Every cable of a small underwater vehicle enters its pressure hull through this removable end cap.

Requirements, with the hull's axis as centre:
- Closes a flange of 118 mm outside and 93 mm bore. The flange has six M3 threads on radius 54.5, every 60° from 30°, and a 97 × 2 O-ring in its face.
- Holds sixteen M10 × 1 fittings: cables, two sensors and a vent. Each has a shank 20 mm long, a head 15.6 mm across with its own O-ring, and a nut behind, 3 mm thick and 13 across flats.
- Any fitting can be tightened with a tube spanner 22 mm outside while the others stay in.
- All nuts lie inside the flange's bore.
- Works at 300 m (3 MPa outside) in salt water. 20 a year.

Sixteen holes weaken a flat plate, so the spacing and the thickness are settled together. Eleven ports lie on radius 38 and five on 17.5, never closer than 20.5 mm. The spanner needs 11 mm and the neighbour's head 7.8, so 18.8 is enough. The outer nuts' corners reach radius 45.5, inside the 46.5 of the bore.

The cap is 12 mm thick, plus a 2 mm spigot of 92.8 that centres it. As a simply supported plate it sees 1.24 × 3 × (46.5/14)² = 41 MPa; the 10.2 mm holes take half the metal between them, so about 82 MPa. 6061-T6 yields near 240. Plate and nut take 17 of the shank's 20 mm.

It is turned, drilled and anodised. The six screw heads sink 3 mm, flush with the face, so no cable snags on them.

The part in OpenSCAD (millimetres):

```openscad
// Stern cap.

$fn = 96;

CLEAR = 3.4;  // clearance hole for M3, ISO 273

RING_D = 118;
RING_T = 12;
NUT_ROOM_D = 93;
RING_SCREWS = [for (k = [0:5]) polar(54.5, 30 + 60 * k)];
HEAD_ROOM = 6;  // counterbores for M3 cap screws
RING_SINK = 3;
CAP_SPIGOT = 2;
SPIGOT_D = NUT_ROOM_D - 0.2;
PORT_D = 10.2;  // for M10 x 1 penetrators
PORTS = [
    for (k = [0:10]) polar(38, 90 + 360 / 11 * k),
    for (k = [0:4]) polar(17.5, 90 + 72 * k)
];  // a slotted tube spanner of 22 fits on each

EDGE = 0.5;      // chamfer on the lower edges
TOP_EDGE = 1;    // chamfer on the top edge
eps = 0.01;

function polar(radius, angle) = radius * [cos(angle), sin(angle)];

// The turned piece, with its spigot below z = 0
module blank() {
    rotate_extrude($fn = 288)
        polygon([
            [0, -CAP_SPIGOT],
            [SPIGOT_D / 2 - EDGE, -CAP_SPIGOT],
            [SPIGOT_D / 2, -CAP_SPIGOT + EDGE],
            [SPIGOT_D / 2, 0],
            [RING_D / 2 - EDGE, 0],
            [RING_D / 2, EDGE],
            [RING_D / 2, RING_T - TOP_EDGE],
            [RING_D / 2 - TOP_EDGE, RING_T],
            [0, RING_T]
        ]);
}

module screw_hole() {
    translate([0, 0, -eps])
        cylinder(d = CLEAR, h = RING_T + 2 * eps);
    translate([0, 0, RING_T - RING_SINK])
        cylinder(d = HEAD_ROOM, h = RING_SINK + eps);
}

module port() {
    translate([0, 0, -CAP_SPIGOT - eps])
        cylinder(d = PORT_D, h = CAP_SPIGOT + RING_T + 2 * eps);
}

difference() {
    blank();
    for (p = RING_SCREWS) translate(p) screw_hole();
    for (p = PORTS) translate(p) port();
}
```
